The lever sets the two ends of a shaft's 90° swing by striking two fixed screws; 2,000 a year. Datum: the shaft's axis, where its flat begins.

The shaft is 4.99 mm across; the flat lies 2 mm from the axis and runs 12.5 mm up to the tip. A gripper needs the top 5.5 mm. Two M3 × 6 screws in the lever, 10 mm apart, at 0.8 N m each, pull a loose steel strip, 16 × 6 × 2, onto the flat. It must bear there before it touches the lever.

The stop screws are M3, 12.5 mm to the left and right, 1.25 mm up, with flat tips 2.5 mm ahead of the axis. At the left stop the shaft's flat faces ahead; the right stop comes 90° anticlockwise. Each blow is 70 N, steel on steel. Ahead, a wall stands at radius 11.1 mm.

Blows on bare screw tips call for a tough, hard steel: pre-hardened 42CrMo4, milled and nickel plated.

Two arms at right angles, 14 mm long and 5 mm wide, put a strike face 2.5 mm from the axis at each end of the swing. The lever is 6 mm thick, which leaves 6.5 mm of shaft for the gripper.

The bore is 5.02 mm and opens into the clamp face, which lies 0.05 mm behind the shaft's flat, so the strip bears on the shaft first. Bore, clamp face and strike faces are cut in one set-up to hold that gap and the end angles.

The clamp screws need 4.75 mm of thread plus run-out, about 6 mm in all. The arm is only 4.45 mm deep there, so 45° webs fill its corners and give the holes metal. At the web's end the blow bends the arm with 70 × 4.5 / 19.8 = 16 MPa.

The part in FreeCAD (millimetres):

```python
"""Stop lever."""

from math import acos, cos, radians, sin, tan
import FreeCAD as App
import Part
from FreeCAD import Vector

M3 = (3, 0.5)
DRILL_POINT = 140
FINE_EDGE, THREAD_EDGE = 0.15, 0.1  # broken edges
SHAFT_D = 5
FLAT_ACROSS = 4.5
FLAT_Y = FLAT_ACROSS - SHAFT_D / 2
LEVER_T, ARM_L, ARM_W, WEB = 6, 14, 5, 8
LEVER_INSIDE_R, LEVER_CORNER = 1.6, 0.2
LEVER_HOLE_D = SHAFT_D + 0.02  # reamed, with room for the nickel
CLAMP_GAP = 0.05  # held within 0.025: the flat is ground, and the lever's face is finished in one set-up with its bore
CLAMP_FACE = FLAT_Y - CLAMP_GAP
CLAMP_PITCH, CLAMP_TAP_DEPTH = 10, 4.75
STRIP_L = 2 * WEB
STRIP_SEAT_END = -STRIP_L / 2  # from here the seat runs out in a radius
SIDES = (-1, 1)


def core_d(thread):
    return thread[0] - thread[1]


def drilled_depth(thread, depth):
    """A tap needs 1.5 pitches of hole under its tip."""
    return depth + 1.5 * thread[1] + 0.05


def point_length(d, angle=DRILL_POINT):
    return d / 2 / tan(radians(angle / 2))


def drill_hole(d, depth, mouth, into):
    """A blind hole with its drill point."""
    return [
        Part.makeCylinder(d / 2, depth, mouth, into),
        Part.makeCone(d / 2, 0, point_length(d), mouth + into * depth, into),
    ]


def chamfer_mouth(d, size, mouth, into):
    """A lead-in on a hole of that diameter."""
    return Part.makeCone(d / 2 + size, d / 2, size, mouth, into)


def tap_hole(thread, depth, mouth, into):
    """A blind tapped hole."""
    return [
        Part.makeCylinder(thread[0] / 2, depth, mouth, into),
        chamfer_mouth(thread[0], THREAD_EDGE, mouth, into),
    ] + drill_hole(core_d(thread), drilled_depth(thread, depth), mouth, into)


def lever_section():
    """One arm along -x and one along -y, with the seat for the clamp strip in the +y side, and the corners of the arms broken."""
    half = ARM_W / 2
    c = LEVER_CORNER
    runout = acos(1 - (half - CLAMP_FACE) / LEVER_INSIDE_R)

    def on_runout(a):
        return Vector(STRIP_SEAT_END - LEVER_INSIDE_R * sin(a), CLAMP_FACE + LEVER_INSIDE_R * (1 - cos(a)), 0)

    seat_end = on_runout(0)
    arc = Part.Arc(seat_end, on_runout(runout / 2), on_runout(runout)).toShape()
    corners = [
        (-ARM_L + c, half), (-ARM_L, half - c),
        (-ARM_L, -half + c), (-ARM_L + c, -half),
        (-WEB, -half), (-half, -WEB),
        (-half, -ARM_L + c), (-half + c, -ARM_L),
        (half - c, -ARM_L), (half, -ARM_L + c),
        (half, -WEB), (WEB, -half), (WEB, CLAMP_FACE),
    ]
    points = [on_runout(runout)] + [Vector(x, y, 0) for x, y in corners] + [seat_end]
    lines = [Part.LineSegment(p, q).toShape() for p, q in zip(points, points[1:])]
    return Part.Face(Part.Wire([arc] + lines))


lever = lever_section().extrude(Vector(0, 0, LEVER_T))

roots = [Vector(x, y, LEVER_T / 2) for x, y in ((-WEB, -ARM_W / 2), (-ARM_W / 2, -WEB), (ARM_W / 2, -WEB))]
lever = lever.makeFillet(
    LEVER_INSIDE_R,
    [e for e in lever.Edges if any(e.CenterOfMass.distanceToPoint(p) < 0.01 for p in roots)],
)

# top and bottom edges
lever = lever.makeChamfer(
    FINE_EDGE,
    [e for e in lever.Edges if abs(e.CenterOfMass.z - LEVER_T / 2) > LEVER_T / 2 - 0.01],
)

lever = lever.cut([
    Part.makeCylinder(LEVER_HOLE_D / 2, LEVER_T),
    chamfer_mouth(LEVER_HOLE_D, FINE_EDGE, Vector(0, 0, LEVER_T), Vector(0, 0, -1)),
    chamfer_mouth(LEVER_HOLE_D, FINE_EDGE, Vector(0, 0, 0), Vector(0, 0, 1)),
])

for s in SIDES:
    mouth = Vector(s * CLAMP_PITCH / 2, CLAMP_FACE, LEVER_T / 2)
    lever = lever.cut(tap_hole(M3, CLAMP_TAP_DEPTH, mouth, Vector(0, -1, 0)))

result = lever
Part.show(result)
```
